Design the hood that closes a small motor's lead exit and takes a tug off the solder joints. Datum: centre of the can's underside, z up, leads toward -y.

- Can: 28 mm outside, 26.8 inside. Its window is 14.7 mm wide from z = 2.7 to 17.9, and flares from there, open up to the lid's underside at z = 18.2; steel plates stand in it at z = 5.4 to 6.4 and 10.7 to 11.2, and two steel spurs, with 13.6 mm between them, at z = 2.8 to 3.8.
- Terminal board: 12 mm wide, z = 4 to 13.9, outer face at y = -14.7. It must not creep off its pins, which stand out to y = -15.7 in two rows, at x = -2.5, 0 and 2.5.
- Leads: five, each 1 mm, side by side at z = 16. A fixed ledge lies above them at z = 16.35, from y = -13.2 to -15.9.
- Lead guide: 11.6 mm wide, reaching y = -16.3 and z = 17.1.
- Lid tongue: 12.3 mm wide, underside at z = 18.2, reaching y = -15.6.

Room: 19 mm wide, to y = -20. It goes on from the front by hand and can be prised off. Yearly need: 900,000.

A nylon moulding can snap into the window and insulate the joints, with no screw. All features open along y, so the mould needs no slides.

The hood is 14.6 mm wide and reaches y = -17.5. Four hooks catch 0.3 mm behind the window's edges. The lower two are on arms freed by 0.7 mm slits, the upper two at the walls' top edges. Their backs follow the can's bore, while wings 17 mm wide bear on its outside, so the wall is held from both faces. A skirt laps the sill, with a 4 mm gap for a prying blade.

A jaw 7 mm wide has its top at z = 15.5. With the ledge at 16.35 it leaves 0.85 mm for 1 mm leads, a squeeze of 0.15 mm. They leave through a 5.8 x 1.2 mm slot. Two ribs end 0.1 mm in front of the terminal board and keep it on its pins. The top is recessed for the lid's tongue.

The part in CadQuery (millimetres):

```python
"""Wire cover."""

from math import cos, radians, sqrt, tan
import cadquery as cq

PLAY = 0.05  # a side, between pieces that are stacked in the can
DRAFT = 0.7  # degrees, on mouldings
LEAD_IN = 0.3
CAN_D, CAN_H, CAN_T = 28, 19, 0.6
CAN_R = CAN_D / 2
BORE_R = CAN_R - CAN_T
WINDOW_W, SILL_Z = 14.7, 2.7
COVER_T = 0.8
COVER_Z = CAN_H - COVER_T
TONGUE_REACH = 15.6
COVER_PLAY = 0.12
HOOD_W, HOOD_REACH, HOOD_WALL, HOOD_SIDE, HOOD_CORNER = 14.6, 17.5, 1, 0.9, 1
HOOD_BACK = -11.2
WING_W, WING_FRONT, WING_TOP = 17, -13.1, 15.5
SKIRT_T, SKIRT_H, PRY_GAP = 0.8, 0.8, 4
LEAD_SLOT = (5.8, 1.2)
HOOK, HOOK_LAND, HOOK_RAMP, ARM_BACK = 0.3, 0.2, 30, -9.9  # four arms snap behind the window's edges, at 1.2% strain
LOW_ARM, SLIT_W = (7.3, 9.8), 0.7
JAW_W, JAW_H, JAW_BACK = 7, 0.9, -14.9  # it clamps the leads under the fixed ledge
PROP_X, PROP_W, PROP_TOP = 4.7, 0.7, 11.5  # two ribs keep the terminal board on its pins
TERMINAL_BOARD_T = 0.8
TERMINAL_BOARD_Y = -13.9
LEAD_D = 1
CORE_D = 0.4
LEAD_PAD_Z = 12.7
CORE_BEND, CORE_TURN, LOOP_BEND = 3 * CORE_D, 120, 3 * LEAD_D  # the stripped core leaves the board's back, and the lead loops forward over its edge
LEAD_Z = LEAD_PAD_Z + CORE_BEND * (1 - cos(radians(CORE_TURN))) + LOOP_BEND * (1 + cos(radians(CORE_TURN)))
JAW_Z = LEAD_Z - LEAD_D / 2
HOOK_X = WINDOW_W / 2 + HOOK
HOOK_Y = -sqrt(BORE_R**2 - HOOK_X**2)  # the crest, where a hook leaves the can's bore
HOOD_INNER, HOOD_FRONT = HOOD_W / 2 - HOOD_SIDE, HOOD_WALL - HOOD_REACH
ARMS = [LOW_ARM, (WING_TOP, COVER_Z - PLAY)]
SLITS = [(LOW_ARM[0] - SLIT_W, LOW_ARM[0]), (LOW_ARM[1], LOW_ARM[1] + SLIT_W)]
WINGS = [(SILL_Z, SLITS[0][0]), (SLITS[1][1], WING_TOP)]


def level(z):
    """A workplane at a height."""
    return cq.Workplane("XY", origin=(0, 0, z))


def block(width, depth, height, front, low, x=0):
    """A box from its front and its underside, centred on x."""
    return cq.Workplane("XY", origin=(x, front, low)).box(width, depth, height, centered=(True, False, False))


def hooks(low, high):
    """Both hooks of one level: their backs lie on the can's bore, and a ramp leads them through the window."""
    crest = HOOK_Y + HOOK_LAND
    return (
        level(low)
        .polyline([(HOOD_INNER, HOOD_FRONT), (HOOK_X, HOOD_FRONT), (HOOK_X, crest),
                   (HOOK_X - (ARM_BACK - crest) * tan(radians(HOOK_RAMP)), ARM_BACK), (HOOD_INNER, ARM_BACK)])
        .close()
        .extrude(high - low)
        .intersect(level(low).circle(BORE_R).extrude(high - low))
        .mirror("YZ", union=True)
    )


def hood():
    """The wire cover's outside, before it is hollowed."""
    half, slope = HOOD_W / 2, tan(radians(DRAFT))
    front, lean, bevel = half - (HOOD_REACH + HOOK_Y) * slope, (HOOD_REACH - CAN_R) * slope, WING_FRONT - (WING_W / 2 - HOOD_INNER)
    body = (
        level(SILL_Z)
        .polyline([(-front, -HOOD_REACH), (front, -HOOD_REACH), (half, HOOK_Y), (-half, HOOK_Y)])
        .close()
        .extrude(CAN_H - SILL_Z)
        .edges("|Z and <Y")
        .fillet(HOOD_CORNER)
    )
    for low, high in WINGS:  # wings bear on the can's outside
        wing = (
            level(low)
            .polyline([(-WING_W / 2, HOOK_Y), (-WING_W / 2, WING_FRONT), (-HOOD_INNER, bevel),
                       (HOOD_INNER, bevel), (WING_W / 2, WING_FRONT), (WING_W / 2, HOOK_Y)])
            .close()
            .extrude(high - low)
        )
        body = body.union(wing).cut(level(low).circle(CAN_R).extrude(high - low))
    # the floor lies on the window's sill
    body = body.union(
        block(2 * (HOOD_INNER - PLAY), CAN_R, HOOD_WALL, HOOD_FRONT, SILL_Z)
        .cut(level(SILL_Z).circle(BORE_R).extrude(HOOD_WALL))
    )
    for low, high in ARMS:
        body = body.union(hooks(low, high))
    # draft on top and bottom
    body = body.intersect(
        cq.Workplane("YZ")
        .polyline([(-HOOD_REACH, SILL_Z + lean), (-CAN_R, SILL_Z), (0, SILL_Z), (0, CAN_H),
                   (HOOD_BACK, CAN_H), (-HOOD_REACH, CAN_H - 2 * lean)])
        .close()
        .extrude(WING_W, both=True)
    )
    # a skirt laps the sill, with a gap to prise it off by
    skirt_z, skirt_h = SILL_Z - SKIRT_H, SKIRT_H + HOOD_WALL / 2
    skirt = (
        level(skirt_z)
        .circle(CAN_R + PLAY + SKIRT_T)
        .circle(CAN_R + PLAY)
        .extrude(skirt_h)
        .intersect(block(WING_W, CAN_D, skirt_h, -CAN_D, skirt_z))
        .cut(block(PRY_GAP, 2 * CAN_D, skirt_h, -CAN_D, skirt_z))
    )
    return body.union(skirt)


side, end = HOOD_INNER - PLAY, TONGUE_REACH + COVER_PLAY
floor, roof, prop_end = SILL_Z + HOOD_WALL, COVER_Z - HOOD_WALL, TERMINAL_BOARD_Y - TERMINAL_BOARD_T - 2 * PLAY

# room for the terminal board
spread = 2 * HOOD_REACH * tan(radians(DRAFT))
room = (
    cq.Workplane("ZX", origin=(0, HOOD_FRONT, (floor + roof) / 2))
    .rect(roof - floor, 2 * HOOD_INNER)
    .workplane(offset=HOOD_REACH)
    .rect(roof - floor + spread, 2 * HOOD_INNER + spread)
    .loft()
)
cover = hood().cut(room)

# recess for the lid's tongue
recess_z = COVER_Z - PLAY
cover = cover.cut(
    level(recess_z).circle(CAN_R + COVER_PLAY).extrude(CAN_H)
    .union(block(2 * side, end, CAN_H, -end, recess_z))
)

# under the tongue, the roof is cut free of the top arms
cover = cover.cut(
    block(2 * side, end, HOOD_WALL, -end, roof)
    .cut(block(2 * (side - SLIT_W), end, HOOD_WALL, HOOD_BACK - end, roof))
)

for low, _ in SLITS:  # slits free the low arms
    cover = cover.cut(block(WING_W, HOOD_REACH, SLIT_W, HOOD_FRONT + LEAD_IN, low))

jaw = (
    cq.Workplane("YZ")
    .polyline([(HOOD_FRONT, JAW_Z - JAW_H), (JAW_BACK, JAW_Z - JAW_H), (JAW_BACK, JAW_Z - LEAD_IN),
               (JAW_BACK - 2 * LEAD_IN, JAW_Z), (HOOD_FRONT, JAW_Z)])
    .close()
    .extrude(JAW_W / 2, both=True)
)
cover = cover.union(jaw)

for x in (-PROP_X, PROP_X):
    cover = cover.union(block(PROP_W, prop_end - HOOD_FRONT, PROP_TOP - floor, HOOD_FRONT, floor - PLAY, x))

lead_slot = (
    cq.Workplane("XZ", origin=(0, -HOOD_REACH, JAW_Z + LEAD_SLOT[1] / 2))
    .slot2D(*LEAD_SLOT)
    .extrude(-HOOD_WALL)
)

result = cover.cut(lead_slot)
```
